Two opposite corners of a warehouse robot need an upper cover that also carries a radio antenna and an emergency stop button. With x sideways and y forward from the robot's middle and z from the floor, it meets the next covers at x 314 and y 400, and carries on their surface: x 597.5 and y 845 at z 210, leaning in 1.5° up to z 325, then at 45° to z 375, with an 85 mm corner radius in plan. A steel ring at z 372 has M5 threads at (335, 740) and (521, 421), and the lift's rim stands at x 482.5 and y 695. The button needs a 22.3 mm hole at x 450, z 266, with a steel channel ending at y 839.5 just below its centre; the antenna has an M16 stud at (447, 748). Make 200 a year.

A double-curved corner in small numbers points to vacuum forming: 3 mm ABS, then routed, drilled and painted. The 1.5° lean and the 45° bevel let it leave the mould upward.

The inner edge is an L at x 497 and y 710, about 15 mm clear of the lift's rim, with a 12 mm radius in its corner so that no crack starts there. Seams of 2 mm remain at both neighbours.

The stop button sits on the upright face, where a hand finds it. A thin shell would give under a blow, but here it moves only about 1 mm before it meets the steel channel. The antenna's 16.5 mm hole is in the flat top, clear of metal above. One M5 screw near each seam holds the cover down.

CAD program (build123d, mm):

```python
"""Antenna corner cover, drawn for the robot's front left corner. Here the front is toward -y and the left toward +x, so the brief's forward y is negative."""

import math
from functools import cache
from build123d import *

CLEAR = {3: 3.4, 4: 4.5, 5: 5.5, 6: 6.6, 8: 9, 10: 11, 12: 13.5}  # clearance holes
BODY_W, BODY_L, CORNER_R = 1195, 1690, 85
SEAM_X, SEAM_Y, SEAM = 315, 401, 2
SHELL = 3
COVER_Z, CREASE_Z, TOP_Z, CREASE_R = 210, 325, 375, 7
COVER_DRAFT = 1.5
COVER_IN_X, COVER_IN_Y, COVER_IN_R = 497, 710, 12
COVER_SCREW_X, COVER_SCREW_Y, SEAM_SCREW = 521, 740, 20
STOP_X, STOP_Z, OPERATOR_HOLE = 450, 266, 22.3  # IEC 60947-5-1 mounting hole
ANTENNA_X = 447
ANTENNA_Y = 748
ANTENNA_HOLE = 16.5
PANEL_Y, PANEL_Z, PANEL_SLOPE, RECESS_W, RECESS_FLARE, RECESS_R = -844, 246, 49, 424, 47, 5
PAIR = (1, -1)
UP = (0, 0, 1)
FRONT = (0, -1, 0)
REAR = (0, 1, 0)
LEFT = (1, 0, 0)
PANEL = Plane((0, PANEL_Y, PANEL_Z), x_dir=LEFT, z_dir=Vector(UP).rotate(Axis.X, PANEL_SLOPE))


def at(x, y, z, up=UP, right=None):
    """The place whose own z is up and whose own x is right."""
    return Plane((x, y, z), x_dir=right or (REAR if abs(Vector(up).X) > 0.9 else LEFT), z_dir=up).location


def front_face(z):
    """The place on the cover's drafted front at that height, looking out."""
    return at(0, -BODY_L / 2 + (z - COVER_Z) * math.tan(math.radians(COVER_DRAFT)), z, Vector(FRONT).rotate(Axis.X, -COVER_DRAFT))


SEAM_SCREWS_X = [s * SEAM_X + k * SEAM_SCREW for s in PAIR for k in PAIR]
SEAM_SCREWS_Y = [s * SEAM_Y + k * SEAM_SCREW for s in PAIR for k in PAIR]
COVER_SCREWS = [(x, s * COVER_SCREW_Y) for s in PAIR for x in SEAM_SCREWS_X] + [(s * COVER_SCREW_X, y) for s in PAIR for y in SEAM_SCREWS_Y]


def outline(points, plane=Plane.XY):
    return plane * Face(Wire.make_polygon([Vector(*p) for p in points]))


def drills(d, places, depth):
    """Holes that reach depth to each side of their places, to be subtracted."""
    return [p * Solid.make_cylinder(d / 2, 2 * depth, Plane.XY.offset(-depth)) for p in places]


def block(x0, x1, y0, y1, z0, z1):
    return Solid.make_box(x1 - x0, y1 - y0, z1 - z0, Plane((x0, y0, z0)))


@cache
def cover_body(inset=0):
    """The navy covers as one solid; with inset, the room under them."""
    below = 30
    grown = 2 * (below * math.tan(math.radians(COVER_DRAFT)) - inset)
    crease = CREASE_Z - inset * math.tan(math.radians((45 - COVER_DRAFT) / 2))
    with BuildPart() as body:
        with BuildSketch(Plane.XY.offset(COVER_Z - below)):
            RectangleRounded(BODY_W + grown, BODY_L + grown, CORNER_R + grown / 2)
        extrude(amount=crease - COVER_Z + below, taper=COVER_DRAFT)
        extrude(body.faces().sort_by(Axis.Z)[-1], amount=TOP_Z - inset - crease, taper=45)
        fillet([e for e in body.edges() if e.bounding_box().min.Z > crease - 1 and e.bounding_box().size.Z < 0.1], CREASE_R - inset)
        half, deep = RECESS_W / 2 + inset * math.tan(math.radians((90 - RECESS_FLARE) / 2)), 70
        flare = half + (deep + inset) * math.tan(math.radians(RECESS_FLARE))
        across = Plane(PANEL.origin - PANEL.y_dir * 30, x_dir=LEFT, z_dir=-PANEL.y_dir)
        extrude(outline([(-half, -inset), (half, -inset), (flare, deep), (-flare, deep)], across), amount=240, dir=PANEL.y_dir, mode=Mode.SUBTRACT)
        rim = body.edges().filter_by(lambda e: all(abs(v.X) < flare and v.Y < -COVER_IN_Y and v.Z > COVER_Z for v in e.vertices()) and not e.is_interior)
        fillet(rim, RECESS_R - inset)
    return body.part


FAR = BODY_L
CORNER_ZONE = (SEAM_X + SEAM / 2, FAR, -FAR, -SEAM_Y - SEAM / 2)


def cover(*zone):
    with BuildPart() as shell:
        add(cover_body())
        add(cover_body(SHELL), mode=Mode.SUBTRACT)
        add(block(*zone, COVER_Z, FAR), mode=Mode.INTERSECT)
        add(drills(CLEAR[5], [Pos(x, y, TOP_Z) for x, y in COVER_SCREWS], 2 * SHELL), mode=Mode.SUBTRACT)
    return shell.part


def corner_opening():
    face = outline([(0, 0), (0, -COVER_IN_Y), (COVER_IN_X, -COVER_IN_Y), (COVER_IN_X, 0)])
    return face.fillet_2d(COVER_IN_R, [face.vertices().sort_by_distance((FAR, -FAR, 0))[0]])


@cache
def corner_cover():
    with BuildPart() as shell:
        add(cover(*CORNER_ZONE))
        extrude(corner_opening(), amount=FAR, dir=UP, mode=Mode.SUBTRACT)
        add(drills(OPERATOR_HOLE, [front_face(STOP_Z) * Pos(STOP_X, 0)], 10), mode=Mode.SUBTRACT)
    return shell.part


with BuildPart() as shell:
    add(corner_cover())
    add(drills(ANTENNA_HOLE, [Pos(ANTENNA_X, -ANTENNA_Y, TOP_Z)], 10), mode=Mode.SUBTRACT)

result = shell.part
```
